Each corner of a carrier's body has a signal light that must be seen from ahead and from the side. This part is its window.

- The body's skin is 1.5 mm steel, bent round the corner with 60 mm outside radius.
- The slot for the light is 18 mm high. It runs round the whole bend, plus 7 mm straight on one side and 45 on the other.
- Behind the slot lies a trough with LED tape. Its rim touches the skin's back and shows for 2 mm inside the slot's edge, all round.
- The surface must be flush, so that nothing catches on it.
- 5 to 40 °C, wiped with damp cloths.
- Two corners of each vehicle are mirror images of the other two.
- 1,200 a year, with little money for moulds.

A strip of constant section doesn't need a mould. I laser-cut it from 1.5 mm acrylic and bend it hot over a form. The thickness equals the skin's, so the window lies on the trough's rim and ends flush outside.

It is 17.2 mm high, with 0.4 mm of gap on every edge. That leaves 1.6 mm of rim to bond on. The gap also takes up heat: acrylic grows by about 0.00006 per degree more than steel, which over 144 mm and 35 degrees is 0.3 mm.

The bend has 60 mm outside radius, with straight legs of 6.6 and 44.6 mm. The strip is the same above and below its middle line, so turned over it fits the mirrored corners too, and one form serves all four.

CAD program (CadQuery, mm):

```python
"""Light lens."""

import cadquery as cq

LENGTH, WIDTH, CORNER_R = 800, 550, 60
SKIN = 1.5
END, SIDE = LENGTH / 2, WIDTH / 2
CORNER_X, CORNER_Y = END - CORNER_R, SIDE - CORNER_R
LIGHT_H = 18
LIGHT_X = 333
LIGHT_Y = 170
LENS_T, LENS_GAP = SKIN, 0.4


def plan(inset, height):
    """The body's outline, so far inside the skin."""
    return (
        cq.Workplane("XY")
        .box(LENGTH - 2 * inset, WIDTH - 2 * inset, height)
        .edges("|Z")
        .fillet(CORNER_R - inset)
    )


def band(outer, inner, height):
    return plan(outer, height).cut(plan(inner, height))


outer = 0
inner = LENS_T
lap = -LENS_GAP
height = LIGHT_H - 2 * LENS_GAP

window = (
    cq.Workplane("XY")
    .box(WIDTH, WIDTH, height, centered=(False, False, True))
    .translate((LIGHT_X - CORNER_X - lap, LIGHT_Y - CORNER_Y - lap, 0))
)

result = (
    band(outer, inner, height)
    .translate((-CORNER_X, -CORNER_Y, 0))
    .intersect(window)
)
```
